This part carries the feed gearmotor of a ball launcher and the rear bush of the rotor shaft. Origin on the rotor axis, x right, z up. The bush is 9 mm outside. The gearmotor's 6 mm shaft passes through at (-14.4, 24.9), and its M3 holes are at x = -23.4 and -5.4, z = 15.9 and 48.9. The gears on the two axes have module 0.8 and must keep their 28.8 mm centres while the teeth push with 42 N.

The plastic column offers four bosses of equal height for 2.9 mm tapping screws, at (30, -10), (26, 42), (-39, 30) and (-30, -10). Its inner walls leave about ±53 at z = 32 and ±38 at z = 55. The motor weighs 155 g. Dry, indoors; 10,000 a year.

The mesh is only as good as the distance between bush and motor, so both sit in one piece, and their holes are punched in one tool. A plastic plate would creep under the motor's screws. Steel sheet of 1.5 doesn't, and it is already galvanised, so it needs no coating indoors.

The plate is flat, about 81 by 70, with seven rounded corners. Its outline runs round the outermost screws and stays well inside the column's walls: at the top it reaches only from x = -29 to 4, where the motor's upper screws are.

There are ten holes. The 9 mm one grips the bush lightly. A 10 mm one lets the motor's shaft through with 2 mm all round. Eight of 3.2 take the four column screws and the four M3 screws of the motor. The smallest hole is over twice the sheet's thickness, which is easy on the punches.

CAD program (CadQuery, mm):

```python
"""Feed plate, drawn flat: the brief's z is y here, and the motor sits on the face at z = 0."""

import math
import cadquery as cq

CLEAR = 3.2

FEED_MODULE, FEED_TEETH, FEED_PINION_TEETH = 0.8, 54, 18
FEED_CENTRES = FEED_MODULE * (FEED_TEETH + FEED_PINION_TEETH) / 2
PLATE_T = 1.5
FEED_AT = math.radians(120)  # the pinion stands beside the ball track, where the column is deep enough for the gearmotor's shaft
PINION_X, PINION_Z = FEED_CENTRES * math.cos(FEED_AT), FEED_CENTRES * math.sin(FEED_AT)
PLATE_SCREWS = [(30, -10), (26, 42), (-39, 30), (-30, -10)]
GEARMOTOR_HOLES = [(9, -9), (9, 24), (-9, 24), (-9, -9)]
BUSH_D = 9

FEED_PLATE = [(35, -16), (35, 30), (30.5, 48), (4, 54.5), (-29, 54.5), (-46, 32), (-35, -16)]
FEED_PLATE_HOLES = [(BUSH_D, [(0, 0)]), (10, [(PINION_X, PINION_Z)]), (CLEAR, PLATE_SCREWS + [(PINION_X + x, PINION_Z + z) for x, z in GEARMOTOR_HOLES])]

part = (
    cq.Workplane("XY")
    .polyline(FEED_PLATE)
    .close()
    .extrude(PLATE_T)
    .edges("|Z and (not <Y)")
    .fillet(5)
    .edges("|Z and <Y")
    .fillet(3)
)
for d, spots in FEED_PLATE_HOLES:
    part = part.faces(">Z").workplane(origin=(0, 0, 0)).pushPoints(spots).hole(d)

result = part
```
